- Sheet for the 9.8 mm long stator core of a small outer-rotor motor. 84,000 a year.
- Inside: a 25.96 mm aluminium hub with a round keyway, 3.6 mm across, centred on radius 13.5. The core is glued on and must not be fitted at a wrong angle.
- Outside: 28 magnets turn on a radius of 21.8 mm, at up to 2,080 rpm.
- Windings: 24 coils, one round each tooth, 19 turns of 0.45 mm wire, wound in from outside. Epoxy 0.15 mm thick covers the core's slots and ends first; its bore and rim are masked and stay bare.
- Motor torque 0.75 N m at peak.
- Iron losses must stay low, as all the heat leaves through the hub.

With 14 pole pairs at 2,080 rpm the field alternates at 485 Hz, so the core needs thin sheet of low loss: M270-35A, 0.35 mm. At 84,000 a year, stamping is the obvious process, and the outline can be as detailed as the die allows.

The outside is 43 mm, for a 0.3 mm air gap. Twenty-four teeth, 1.7 mm wide, stand on a 2 mm back ring. Their slots have about 17 mm² each, and two coil sides fill 6 mm² of that with copper. The slot mouths are 1.5 mm wide, or 1.2 mm after coating, so the wire passes easily. Wider tooth tips spread the flux across the gap.

The bore is 26 mm, which leaves room for adhesive. A round 3.4 mm tab in it fits the hub's keyway. The same tab lines up the sheets when they are stacked.

The model, in FreeCAD:

```python
"""Stator lamination."""

import math
import FreeCAD as App
import Part
from FreeCAD import Vector

EDGE = 0.2
STATOR_D = 43
STATOR_BORE = 26
SLOTS = 24
SHEET_T = 0.35
SLOT_ROOT_R, SHOE_R, TOOTH_W, SLOT_MOUTH, SLOT_CORNER = 15, 20.7, 1.7, 1.5, 0.3
TAB_D = 3.4
TAB_R = 13.5
TAB_ANGLE = 30


def polar(radius, angle):
    return Vector(radius * math.cos(math.radians(angle)), radius * math.sin(math.radians(angle)), 0)


def slot_corners():
    """One winding slot on +x, as corners (x, y, radius); its mouth runs on past the rim."""
    half_pitch = App.Rotation(Vector(0, 0, 1), 180 / SLOTS)
    side = [half_pitch.multVec(Vector(math.sqrt(r**2 - (TOOTH_W / 2) ** 2), -TOOTH_W / 2, 0)) for r in (SLOT_ROOT_R, SHOE_R)]
    upper = [(side[0].x, side[0].y, SLOT_CORNER), (side[1].x, side[1].y, SLOT_CORNER), (SHOE_R, SLOT_MOUTH / 2, EDGE), (STATOR_D / 2 + SHEET_T, SLOT_MOUTH / 2, EDGE)]
    return [(x, -y, r) for x, y, r in upper] + upper[::-1]


def slot_outline():
    corners = slot_corners()
    points = [Vector(x, y, 0) for x, y, radius in corners]
    arcs = []
    for i, (x, y, radius) in enumerate(corners):
        point = points[i]
        back = (points[i - 1] - point).normalize()
        ahead = (points[(i + 1) % len(points)] - point).normalize()
        half_angle = back.getAngle(ahead) / 2
        setback = radius / math.tan(half_angle)
        middle = point + (back + ahead).normalize() * (radius / math.sin(half_angle) - radius)
        arcs.append((point + back * setback, middle, point + ahead * setback))

    edges = []
    for i, arc in enumerate(arcs):
        edges.append(Part.Arc(*arc).toShape())
        edges.append(Part.LineSegment(arc[2], arcs[(i + 1) % len(arcs)][0]).toShape())
    return Part.Face(Part.Wire(edges))


def stator_bore():
    bore_r = STATOR_BORE / 2
    tab_r = TAB_D / 2
    tab = polar(TAB_R, TAB_ANGLE)

    # centres of the corner fillets, tangent to the bore and to the tab
    to_axis = bore_r - SLOT_CORNER
    to_tab = tab_r + SLOT_CORNER
    spread = math.degrees(math.acos((to_axis**2 + TAB_R**2 - to_tab**2) / (2 * to_axis * TAB_R)))

    fillets = []
    for angle in (TAB_ANGLE - spread, TAB_ANGLE + spread):
        centre = polar(to_axis, angle)
        on_bore = polar(bore_r, angle)
        on_tab = tab + (centre - tab) * (tab_r / to_tab)
        middle = centre + (on_bore + on_tab - centre * 2).normalize() * SLOT_CORNER
        fillets.append((on_bore, middle, on_tab))
    lower, upper = fillets

    return Part.Face(Part.Wire([
        Part.Arc(*lower).toShape(),
        Part.Arc(lower[2], polar(TAB_R - tab_r, TAB_ANGLE), upper[2]).toShape(),
        Part.Arc(*upper[::-1]).toShape(),
        Part.Arc(upper[0], polar(bore_r, TAB_ANGLE + 180), lower[0]).toShape(),
    ]))


def lamination_outline():
    sheet = Part.Face(Part.Wire([Part.Circle(Vector(0, 0, 0), Vector(0, 0, 1), STATOR_D / 2).toShape()]))
    slot = slot_outline()
    slots = [slot.rotated(Vector(0, 0, 0), Vector(0, 0, 1), i * 360 / SLOTS) for i in range(SLOTS)]
    return sheet.cut([stator_bore()] + slots)


result = lamination_outline().extrude(Vector(0, 0, SHEET_T))
Part.show(result)
```
